A jewelry box has a fixed front panel above its drawers, and this part gives the bare board its finished face. The board is 212 wide, 44.5 high and 9 mm thick. Its neighbours leave 0.5 mm free at both ends, above and below. Two 4 mm upright walls, with inner faces 204 mm apart, are glued into the back of the board at its ends, behind a lip 4 mm thick. A shelf is glued under the rear of its lower edge, and the closed lid rests on the upper edge. The inside of the panel is lined later. A lock sits 1.75 mm above the board's centre: a spring 5.6 mm across in the middle, with a 6 mm washer already fixed behind its inner end, and a 5 mm post 10 mm to either side, all passing through to the board. People touch this face daily. We need 20,000 a year.

The 0.5 mm gap calls for a thin skin, so this is 0.5 mm leather, die-cut flat, glued on and folded round the board by hand. Each edge gets only the flap it needs. The top is seen whenever the lid is open, so its flap covers the full 9 mm and turns in 10 mm on the back. That turn-in is cut to 204 mm, to end between the walls.

The bottom flap covers the 9 mm edge and stops there. It is notched 4 mm wide at each end, behind the lip, so that the walls meet bare board and the glue holds wood to wood. The end flaps reach back 5 mm, over the 4 mm lip and just past the joint with the wall.

Three holes let the lock through. The two for the posts are 6.2 mm across, with 0.6 mm to spare all round. The 6 mm washer behind the spring must pass the middle hole too. A 6.2 mm hole would leave it only 0.1 mm, which is too little for a hand-placed cover: it could catch on the leather. So the middle hole is 7.2 mm, which gives the washer the same 0.6 mm as the posts. The lock's plate, 26 x 14 mm, still hides it. It doesn't quite hide the post holes: they reach 13.1 mm from the lock's centre and the plate only 13 mm, so a sliver of bare board shows at each end, and more at one end if the cover sits off-centre. The lock's designer is asked to make the plate 28 x 14 mm, which hides them even with the cover 0.6 mm out of place. The model below doesn't include the plate.

The model, in OpenSCAD:

```openscad
/* Fascia cover. */

$fn = 96;

SKIN = 0.5;
THICK = 9;
PANEL = 4;
TURN_IN = 10;  // leather turned onto the back of a board
FIT = 0.2;  // taken off a flap's length
LIP = 4;  // what a rebate leaves of a 9 mm board
BOTTOM = 2;
TOP = 297;
TOWER = 102;  // inner face of a tower wall
WALL = TOWER + PANEL;
FLOOR = BOTTOM + SKIN + PANEL;
BACK_GROOVE = 4;
SHALLOW = 42;
DEEP = 72;
GAP = 1;
LEVELS = [for (i = [0:4]) FLOOR + DEEP + GAP + i * (SHALLOW + GAP)];  // top faces of the shelves
LOCK_Z = 276;
LOCK_SPAN = 20;
FASCIA_Z = (LEVELS[len(LEVELS) - 1] + TOP) / 2;
LOCK_POSTS = [for (x = [-LOCK_SPAN / 2, LOCK_SPAN / 2]) [x, LOCK_Z - FASCIA_Z]];
LOCK_SEAT = [5.2, 9, 3];
WASHER_HOLE = 7.2;  // passes the 6 mm washer behind the lock's spring
FASCIA = [2 * WALL, TOP - LEVELS[len(LEVELS) - 1] - 2 * SKIN, THICK];
PAST = 20;  // how far a cut runs past the piece
eps = 0.01;

function arc(centre, r, from, to, steps = $fn / 4) =
    [for (i = [0:steps]) let (a = from + (to - from) * i / steps) centre + r * [cos(a), sin(a)]];

// A flap of a sheet that lies under z = 0, folded up round the edge y = 0 of a board that lies on it.
module fold(length, reach, t = SKIN) {
    // the bend runs eps into the sheet and into the flap
    rotate([90, 0, 90])
        linear_extrude(length - 2 * t, center = true)
            polygon(concat(
                arc([-t, t], 2 * t, -90, 0),
                [[t, t + eps], [0, t + eps]],
                arc([-t, t], t, 0, -90),
                [[-t - eps, 0], [-t - eps, -t]]
            ));
    translate([-(length - FIT) / 2, 0, t])
        cube([length - FIT, t, reach - t]);
}

// A flap that covers an edge and turns in on the back, where it is cut back to a span.
module wrap(length, depth, span, turn_in = TURN_IN) {
    fold(length, depth - SKIN);
    translate([0, 0, depth])
        rotate([90, 0, 0])
            fold(span, turn_in);
}

// A face with a flap on each edge, given as children: top, left, bottom, right.
module make_cover(size, holes, hole_d, t = SKIN) {
    across = [size[1], size[0], size[1], size[0]];
    translate([0, 0, -t])
        linear_extrude(t)
            difference() {
                square([size[0] - 2 * t, size[1] - 2 * t], center = true);
                for (p = holes)
                    translate(p) circle(d = hole_d);
            }
    for (i = [0:3])
        rotate(90 * i)
            translate([0, across[i] / 2, 0])
                children(i);
}

width = FASCIA[0];
height = FASCIA[1];

module end() {
    fold(height, THICK - BACK_GROOVE);
}

module cover() {
    make_cover(FASCIA, LOCK_POSTS, LOCK_SEAT[0] + 1) {
        wrap(width, THICK, span = 2 * TOWER);
        end();
        fold(width, THICK);
        end();
    }
}

// for the tower's walls
module notches() {
    for (side = [-1, 1])
        translate([side * (TOWER + WALL) / 2 - PANEL / 2, -height / 2 - PANEL, LIP])
            cube([PANEL, 2 * PANEL, PAST]);
}

module washer_hole() {
    translate([0, LOCK_Z - FASCIA_Z, 0])
        cylinder(h = 2 * PAST, d = WASHER_HOLE, center = true);
}

difference() {
    cover();
    notches();
    washer_hole();
}
```
